A robot's camera head, about 2 kg, hangs from a deck by a square tube, 40 mm outside with 3 mm walls. This piece closes the tube's lower end and joins it to the head's pan gearbox. Measured up from the tube's lower end, four M4 screws from the deck end at 10.7 mm, on a 23 mm square around the axis; they are pushed in blind from above. Below, the gearbox offers a 12 mm spigot, 2 mm high, with an M5 screw head 9.5 mm across on top, and four M3 threads on a 20 mm circle, 5 mm below its face. The joint reacts up to 5.6 N m. The head is put together with its tube on the bench before it is hung. One is needed a year, for outdoor use.

The long deck screws can clamp the whole post if they pull on a block at its lower end. I mill that block from 6061-T6: 33.8 mm square, 0.1 mm clear of the tube on each side, with a 2 mm flange as wide as the tube. The screws then squeeze the tube between flange and deck.

It is 20 mm high, so the M4 screws reach 7.3 mm into it, about 6 mm of that in thread. Their holes open in 6 mm countersinks, because nobody can see the tips arrive. A lead-in of 0.8 mm helps the block into the tube.

Eight M3 screws through the tube's sides hold the two together on the bench. They sit 6 mm above the block's underside and leave 3 mm of metal below the ends of the M4 holes, so the threads don't meet. A 12 mm hole takes the spigot and leaves room for the screw head. Four 3.4 mm holes run right through to the gearbox's threads.

The model, in CadQuery:

```python
"""Pan foot. z = 0 is its underside, on the gearbox; the tube's lower end stands on the flange at z = 2."""

import cadquery as cq

CLEAR = {3: 3.4, 4: 4.5, 5: 5.5, 6: 6.6, 8: 9}  # clearance holes by thread
BLOCK_LEAD_IN = 0.8
PLUG_PLAY = 0.2
GEAR_PCD = 20
SHAFT_D = 12
PAN_POST, PAN_POST_WALL, PAN_FOOT_H, PAN_FLANGE_T, PAN_TIE, FOOT_SIDE, FOOT_SIDE_Z = 40, 3, 20, 2, 11.5, 8, 6
PAN_TIE_MOUTH = 6
UP = (True, True, False)

PAN_FOOT = (PAN_POST - 2 * PAN_POST_WALL - PLUG_PLAY,) * 2 + (PAN_FOOT_H,)

# a tapped hole is drawn at its thread's diameter
foot = (
    cq.Workplane("XY")
    .box(*PAN_FOOT, centered=UP)
    .faces(">Z").edges().chamfer(BLOCK_LEAD_IN)
    .union(cq.Workplane("XY").box(PAN_POST, PAN_POST, PAN_FLANGE_T, centered=UP))
    .faces(">Z").workplane(origin=(0, 0, PAN_FOOT_H))
    .rarray(2 * PAN_TIE, 2 * PAN_TIE, 2, 2)
    .cskHole(4, PAN_TIE_MOUTH, 90, depth=9.5)
    .faces(">Z").workplane(origin=(0, 0, PAN_FOOT_H))
    .polarArray(GEAR_PCD / 2, 0, 360, 4)
    .hole(CLEAR[3])
    .faces(">Z").workplane(origin=(0, 0, PAN_FOOT_H))
    .hole(SHAFT_D)
)

# the two screws in each face of the pan post
foot_sides = (
    cq.Workplane("YZ", origin=(PAN_FOOT[0] / 2, 0, FOOT_SIDE_Z))
    .pushPoints([(-FOOT_SIDE, 0), (FOOT_SIDE, 0)])
    .circle(3 / 2)
    .extrude(-6)
)
for angle in (0, 90, 180, 270):
    foot = foot.cut(foot_sides.rotate((0, 0, 0), (0, 0, 1), angle))

result = foot
```
